A gantry's bridge runs on two rails, 530 mm apart, over a welded tube frame that won't be straight. Design the seat for one rail; both must end up level and parallel.

Take x along the rail from its middle, and heights from the rail's seat. The bearer below is a 40 mm square tube with 4 mm corners, its top at -15.5. The rail is 20 wide and 690 long, and needs a datum edge along one side. Its M5 screws stand every 60 mm from x = -330 to 330 and reach 11 mm down. Guide blocks 44 wide run 4.5 mm above the seat.

At x = ±361 stands a stop block, 30 x 30 mm, on two M6 screws 8 mm either side of the centre line, which reach 9 mm down. It takes 600 N at a height of 38.5 when the bridge hits its buffer. We need 300 a year.

Since the frame moves as it is welded, accuracy has to come afterwards. The pad is S235 flat bar, sawn to 760 mm and welded to the bearer. Then the seats and shoulders of both pads are milled in one set-up, and the holes drilled and tapped in line.

It is 30 wide, which sits on the 32 mm flat between the tube's corners, and 15.5 thick, so the rail screws end 4.5 mm above the bearer. The shoulder is 3 mm high and 5 wide, and leaves 1.5 mm under the guide blocks. It stops with the rail at x = ±345, so the stop blocks stand on a plain seat.

The buffer's 600 N at 38.5 mm makes 23 N m. Over the 15 mm from screws to block edge that is 1,540 N, shared by two M6 screws with nine turns of thread each.

The part in OpenSCAD (millimetres):

```openscad
// Rail pad. Welded on a bearer; seats and shoulders of both pads are then milled in one set-up, and drilled in line.

$fn = 96;

RAIL_W = 20;  // HGR20
RAIL_PITCH = 60;
SHOULDER = 3;
Y_RAIL_L = 690;
Y_RAIL_HOLES = 12;
PAD_W = 30;
PAD_T = 15.5;
PAD_L = 760;
STOP_AT_END = 346;
STOP_SCREWS = [-8, 8];

eps = 0.01;

// A hole through the pad, at a point of its top face.
module hole(x, y, d) {
    translate([x, y, -PAD_T - eps])
        cylinder(d = d, h = PAD_T + 2 * eps);
}

module rail_holes(count, middle = 0) {
    for (k = [0 : count - 1])
        hole(middle + (k - (count - 1) / 2) * RAIL_PITCH, 0, 5);
}

difference() {
    union() {
        translate([-PAD_L / 2, -PAD_W / 2, -PAD_T])
            cube([PAD_L, PAD_W, PAD_T]);
        translate([-Y_RAIL_L / 2, RAIL_W / 2, -1])
            cube([Y_RAIL_L, (PAD_W - RAIL_W) / 2, SHOULDER + 1]);
    }
    rail_holes(Y_RAIL_HOLES);
    for (side = [-1, 1], y = STOP_SCREWS)
        hole(side * (STOP_AT_END + PAD_W / 2), y, 6);
}
```
